- Carries a rear motor of a folding quadcopter. One is needed on each side, 2,000 a year in all; the buyer wants few kinds of spares.
- Left side, seen from above, from the pivot: x outboard, y aft, mm. Motor axis (104.5, 118); lock screw, M3, (16.4, 20.3); stop sleeve (-8.2, 4.8).
- Pivot and stop sleeves are 5.95 mm across and fixed between two plates 8.15 mm apart.
- Round the pivot, a disc spring 12.5 mm across, set in the upper plate, presses on the arm with 135 N and keeps it set when folded.
- The arm swings 30° aft to fold; the stop sleeve must end the swing both ways.
- Motor face: four M3 on a 19 mm circle; its end screw needs an 8 mm clear hole.
- Three 2 mm leads lie side by side on top, under tape.
- Loads: 21 N up at the motor, 0.45 N m about its axis, knocks of 20 N sideways.
- Low cost matters more than least deflection.

Cost points to phenolic laminate, routed from 8 mm sheet, which leaves 0.15 mm of play between the plates. Ordinary sheet varies by more than that and could jam, so it must be bought to 8 ± 0.1 mm.

The pivot hole is 6 mm. Round it runs an arc slot 6.1 mm wide at a radius of 9.5 mm, whose ends stop the arm open and folded. A 20 N knock presses the stop sleeve with 20 × 158 / 9.5 = 330 N, or 7 MPa over the slot's wall.

The blade is 11.6 mm wide near the motor and about 14 mm at the lock hole, where bending is greatest: 21 N × 132 mm / 112 mm³ = 25 MPa. Strength is ample, but the motor rises about 4 mm at full thrust. That is the price of this sheet, and it must be proved in a tethered test.

Turned over, the same arm fits the other side. So the lock hole is countersunk 0.5 mm on both faces, to lead the screw in.

The model, in FreeCAD:

```python
"""Rear arm, as it lies on the left side. The origin is on the motor axis, at the underside; x runs outward along the arm, z up.
In REAR, motor, pivot and lock are measured from a point on the aircraft's centre line, x outboard and y aft."""

import FreeCAD as App
import Part
from FreeCAD import Vector
from math import asin, atan2, cos, degrees, radians, sin, sqrt, tan

SIDES = (1, -1)
ARM_T = 8
M3_CLEAR = 3.2
ARM_HALF, ARM_TAPER = 5.8, 0.0115  # half width at the outer end of the lead wrap, and its growth toward the root
ARM_PAD = [(-9.5, 13.3, 3), (6, 13.3, 10)]  # corners (x, y, radius) of the motor pad
ARM_FLARE, ARM_TIP = (-19.5, 19), (36, 0, 5)
MOTOR_CIRCLE, MOTOR_RELIEF = 19, 8  # standard motor face: four M3 on a 19 mm circle
PIVOT_HOLE = 6
GUIDE_R, GUIDE_ANGLE, GUIDE_W = 9.5, 150, 6.1
LOCK_SINK = 0.5  # leads the lock screw in from either face
REAR = dict(motor=(120.5, 107), pivot=(16, -11), lock=(32.4, 9.3), offset=1.4, wrap_end=31, fold=30, way=1, root=(12, -7.5),
            heel=[(6.5, 15, 5.5), (-7.5, 15, 5.5)])


def rounded(corners):
    """A closed outline through corners (x, y, radius)."""
    points = [Vector(x, y, 0) for x, y, _ in corners]
    arcs = []
    for i, (x, y, radius) in enumerate(corners):
        corner = points[i]
        back = (points[i - 1] - corner).normalize()
        ahead = (points[(i + 1) % len(points)] - corner).normalize()
        half = back.getAngle(ahead) / 2
        reach = radius / tan(half)
        middle = (back + ahead).normalize() * (radius / sin(half) - radius)
        arcs.append((corner + back * reach, corner + middle, corner + ahead * reach))
    edges = []
    for i, arc in enumerate(arcs):
        edges.append(Part.LineSegment(arcs[i - 1][2], arc[0]).toShape())
        edges.append(Part.Arc(*arc).toShape())
    return Part.Face(Part.Wire(edges))


def polar(radius, angle):
    return Vector(radius * cos(radians(angle)), radius * sin(radians(angle)), 0)


def arm_length(arm):
    """From the pivot to the motor, along the arm."""
    return sqrt((Vector(*arm["motor"], 0) - Vector(*arm["pivot"], 0)).Length ** 2 - arm["offset"] ** 2)


def arm_angle(arm):
    run = Vector(*arm["motor"], 0) - Vector(*arm["pivot"], 0)
    return degrees(atan2(run.y, run.x) - asin(arm["offset"] / run.Length))


def arm_half(arm, x):
    return ARM_HALF - ARM_TAPER * (x + arm["wrap_end"])


MOTOR_HOLES = [polar(MOTOR_CIRCLE / 2, 45 + 90 * k) for k in range(4)]


def lock_hole(arm):
    turn = App.Rotation(Vector(0, 0, 1), -arm_angle(arm))
    return turn.multVec(Vector(*arm["lock"], 0) - Vector(*arm["motor"], 0))


def arc_slot(center, radius, start, end, width):
    """A round-ended slot along an arc, cut through the arm's thickness."""
    way = 1 if start > end else -1
    inner, outer = radius - width / 2, radius + width / 2
    middle = (start + end) / 2
    start_cap = polar(radius, start) + polar(width / 2, start + way * 90)
    end_cap = polar(radius, end) + polar(width / 2, end - way * 90)
    arcs = [
        (polar(outer, start), polar(outer, middle), polar(outer, end)),
        (polar(outer, end), end_cap, polar(inner, end)),
        (polar(inner, end), polar(inner, middle), polar(inner, start)),
        (polar(inner, start), start_cap, polar(outer, start)),
    ]
    wire = Part.Wire([Part.Arc(*[center + p for p in arc]).toShape() for arc in arcs])
    return Part.Face(wire).extrude(Vector(0, 0, ARM_T))


arm = REAR

root, aside = -arm_length(arm), -arm["offset"]
flare = [(ARM_FLARE[0], arm_half(arm, ARM_FLARE[0]), ARM_FLARE[1]), *ARM_PAD]
aft, fore = [(root + x, side * arm_half(arm, root + x), 6) for x, side in zip(arm["root"], SIDES)]
edge = [fore, *[(x, -y, r) for x, y, r in flare], ARM_TIP, *flare[::-1], aft, *[(root + x, aside + y, r) for x, y, r in arm["heel"]]]
play = degrees((GUIDE_W - PIVOT_HOLE) / 2 / GUIDE_R)  # taken off the slot's ends, so that the open stop lines up the lock hole

part = rounded(edge).extrude(Vector(0, 0, ARM_T))

pivot = Vector(root, aside, 0)
start = GUIDE_ANGLE - arm_angle(arm) - arm["way"] * play
end = start - arm["way"] * (arm["fold"] - 2 * play)
part = part.cut(arc_slot(pivot, GUIDE_R, start, end, GUIDE_W))
part = part.cut(Part.makeCylinder(MOTOR_RELIEF / 2, ARM_T))
part = part.cut(Part.makeCylinder(PIVOT_HOLE / 2, ARM_T, pivot))
for hole in MOTOR_HOLES:
    part = part.cut(Part.makeCylinder(M3_CLEAR / 2, ARM_T, hole))

lock = lock_hole(arm)
part = part.cut(Part.makeCylinder(M3_CLEAR / 2, ARM_T, lock))
for z, way in ((ARM_T, -1), (0, 1)):
    part = part.cut(Part.makeCone(M3_CLEAR / 2 + LOCK_SINK, M3_CLEAR / 2, LOCK_SINK, lock + Vector(0, 0, z), Vector(0, 0, way)))

result = part
Part.show(result)
```
